A servo's motor stands on its circuit board with its end cap close to live solder pads. Something must keep the two apart electrically.

- The gap between end cap and board is 0.2 mm, and the piece should fill it.
- Sizes from the motor's axis: the end cap is 12 mm round with two flats 10 mm apart.
- A boss 3.98 mm across passes down the middle into the board.
- Two solder tabs pass down on the line at right angles to the flats' spacing, with their inner faces 8.35 mm apart. They enter 1.3 mm holes in the board, centred 4.3 mm from the axis, and are soldered there after the piece is in place, so keep clear of the tabs and their solder.
- 6 V across the gap; the motor may get warm enough for the electronics to switch off at 85 °C.
- It must stay in position by itself during assembly.
- Yearly quantity 50,000.

A flat film is enough for 6 V. PET insulates, stands 85 °C and comes as sheet, so the piece is cut on a steel-rule die in one stroke. Its thickness is the gap itself, 0.2 mm, and the motor and board trap it.

A 4.4 mm hole hangs it on the motor's boss with 0.2 mm of room all round. That keeps it from sliding away, but not from turning: a loose film can turn about 20° either way, until it touches the tabs. The sheet is therefore PET with acrylic adhesive on the motor's side, 0.2 mm thick in all. The adhesive stands 85 °C too. The film is peeled off its liner and stuck on square to the flats, with a tab opposite the middle of each notch.

The outline is 10.6 × 7.4 mm. The long way it reaches 0.3 past each flat of the end cap. The short way it ends about 0.5 mm short of each tab, which is too little for a straight edge. That edge is 3.7 mm from the axis, and the tab's hole in the board begins at 4.3 − 0.65 = 3.65 mm. A film without notches thus covers the hole's edge by 0.05 mm, or by 0.26 mm when it sits to one side on the boss, and solder that rises through the hole can meet it. The middle of each long side therefore has a notch 2.4 mm wide and 0.6 mm deep, round so that one bent rule in the die cuts it. That leaves 0.9 mm of film beside the boss's hole, and at least 0.3 mm between film and tab hole. The corners are rounded to 1.0 mm.

The model, in build123d:

```python
"""Insulator. Film between the motor's end cap and the board, hung on the motor's boss and stuck to the cap."""

from build123d import *

UPPER_SEAM = 20.0
FLOOR = 1.1
DECK_Z = UPPER_SEAM - FLOOR  # underside of the gear deck
MOTOR_L = 15
MOTOR_Z = DECK_Z - MOTOR_L
BOARD_T = 0.8
BOARD_Z = 2.9
BOARD_BOSS_HOLE = 4.4
FILM_T, FILM_L, FILM_W, FILM_R = MOTOR_Z - BOARD_Z - BOARD_T, 10.6, 7.4, 1.0  # thickness with the adhesive
NOTCH_R, NOTCH_Y = 1.5, 4.6  # round notches, 2.4 wide and 0.6 deep, clear of the tabs' solder

with BuildPart() as film:
    with BuildSketch():
        RectangleRounded(FILM_L, FILM_W, FILM_R)
        Circle(BOARD_BOSS_HOLE / 2, mode=Mode.SUBTRACT)
        with GridLocations(0, 2 * NOTCH_Y, 1, 2):
            Circle(NOTCH_R, mode=Mode.SUBTRACT)
    extrude(amount=FILM_T)

result = film.part
```
